Gloved hands set a gas regulator's pressure with this knob.

- Datum: the lower face of a brass insert on the axis. It has a 19 mm flange, 1.5 mm thick, then a knurled 16 mm body up to 10 mm.
- A lock nut, 16 mm across flats, sits on the insert; the screw ends 16 mm above the datum.
- The bonnet's 37 mm tower stands inside the knob and touches the insert at the highest setting. Its vent must stay open, so nothing may reach more than 37 mm below the datum.
- A plug, 2.5 mm thick and 47.9 mm across, closes the top flush, 20 mm above the datum. Its two 8 mm legs, 19.55 mm from the axis, hook under an edge 1.5 mm above the datum.
- Setting takes 1.3 N m; 5 N m must break nothing.
- −10 to 71 °C, indoors.
- 1,200 a year, with €20,000 for the whole product's tooling.

Milling a grip on 1,200 knobs a year costs too much labour, so this one is moulded in ABS over its insert.

It is 53 mm across, so 1.3 N m takes 1,300 / 26.5 = 49 N at the rim. Six flutes, up to 4.6 mm deep, give gloved fingers a hold. The mould parts at the widest place, 18 mm above the foot, and the flutes have 1° of draft both ways.

The inside follows the flutes. Below the rounded top edge, that keeps the walls between about 1.6 and 3.7 mm, where solid lobes would sink. The skirt clears the tower by about 1 mm at the closest.

A 2.5 mm web carries the hub round the insert. It joins the wall only behind the flutes, in six places 7.5 mm wide, and the gaps between them let the plug's legs through. At 5 N m these joints carry 258 / 112 = 2.3 MPa. A ledge 0.6 mm wide supports the plug.

CAD program (CadQuery, mm):

```python
"""Regulator knob; z = 0 is its foot, 30.5 mm below the datum."""

from math import radians, tan
import cadquery as cq

TOWER_TOP = 91
TRAVEL = 8
INSERT_Z = TOWER_TOP + TRAVEL
KNOB, KNOB_FOOT, KNOB_ROUND, FLUTES, FLUTE_R, FLUTE_ROOT, DRAFT = 53, 44, 1.8, 6, 10, 43.8, 1
KNOB_Z = 68.5
KNOB_LONG = 50.5
KNOB_CONE = 18
KNOB_BORE, KNOB_ROOM, FLUTE_WALL, KNOB_WEB, HUB, HUB_ROUND = 40, 47, 3.1, 2.5, 21.5, 1
INSERT = 16
INSERT_LONG = 10
INSERT_FLANGE_THICK = 1.5
WEB = 38.8
PLUG_THICK = 2.5
PLUG_LEDGE = 0.6
LEAN, KNOB_WEB_Z = tan(radians(DRAFT)), INSERT_Z + INSERT_FLANGE_THICK - KNOB_Z
WEB_DEEP = KNOB_LONG - KNOB_WEB_Z


def frustum(r0, r1, z0, z1):
    """A cone on the axis, of radius r0 at z0 and r1 at z1, with z0 below z1."""
    return cq.Workplane(obj=cq.Solid.makeCone(r0, r1, z1 - z0, cq.Vector(0, 0, z0)))


def drafted(d, z0, z1, opening=False):
    """A moulded round of diameter d at z0 that narrows, or opens, toward z1."""
    far = d / 2 + abs(z1 - z0) * LEAN * (1 if opening else -1)
    if z1 > z0:
        return frustum(d / 2, far, z0, z1)
    return frustum(far, d / 2, z1, z0)


def flutes(d, z0, z1):
    """The ring of flute cutters, of diameter d at z0 and opening toward z1."""
    flute = drafted(d, z0, z1, opening=True).val()
    return (
        cq.Workplane("XY")
        .polarArray(FLUTE_ROOT / 2 + FLUTE_R, 0, 360, FLUTES)
        .eachpoint(lambda loc: flute.moved(loc))
    )


def knob_room(long, cone):
    """The room that is cored from the top, an even wall inside the flutes."""
    floor = 0.3 * cone
    return (
        drafted(KNOB_ROOM, long, cone)
        .union(frustum(KNOB_BORE / 2 + 1.2, KNOB_ROOM / 2 - (long - cone) * LEAN, floor, cone))
        .cut(flutes(2 * (FLUTE_R + FLUTE_WALL), long, 0))
    )


def plug_blank(grow):
    """The fluted outline of the plug and of its seat, hanging from z = 0."""
    return drafted(KNOB_ROOM + 2 * grow, 0, -PLUG_THICK).cut(
        flutes(2 * (FLUTE_R + FLUTE_WALL - grow), 0, -PLUG_THICK)
    )


long = KNOB_LONG
cone = KNOB_CONE

web_z = long - WEB_DEEP
hub_top = web_z + INSERT_LONG - INSERT_FLANGE_THICK

# web and hub that hold the insert
hub = (
    drafted(WEB, web_z, web_z + KNOB_WEB)
    .union(drafted(HUB, web_z + KNOB_WEB, hub_top))
    .edges("%CIRCLE")
    .edges(cq.selectors.RadiusNthSelector(1))
    .fillet(HUB_ROUND)
    .cut(cq.Workplane("XY", origin=(0, 0, web_z)).circle(INSERT / 2).extrude(hub_top - web_z))
)

knob = (
    drafted(KNOB, cone, long)
    .faces(">Z")
    .edges()
    .fillet(KNOB_ROUND)
    .union(frustum(KNOB_FOOT / 2, KNOB / 2, 0, cone))
)
for end in (0, long):
    knob = knob.cut(flutes(2 * FLUTE_R, cone, end))
knob = (
    knob.cut(knob_room(long, cone))
    .cut(drafted(KNOB_BORE, 0, web_z))
    .union(hub)
    .cut(plug_blank(PLUG_LEDGE).translate((0, 0, long)))
)

result = knob
```
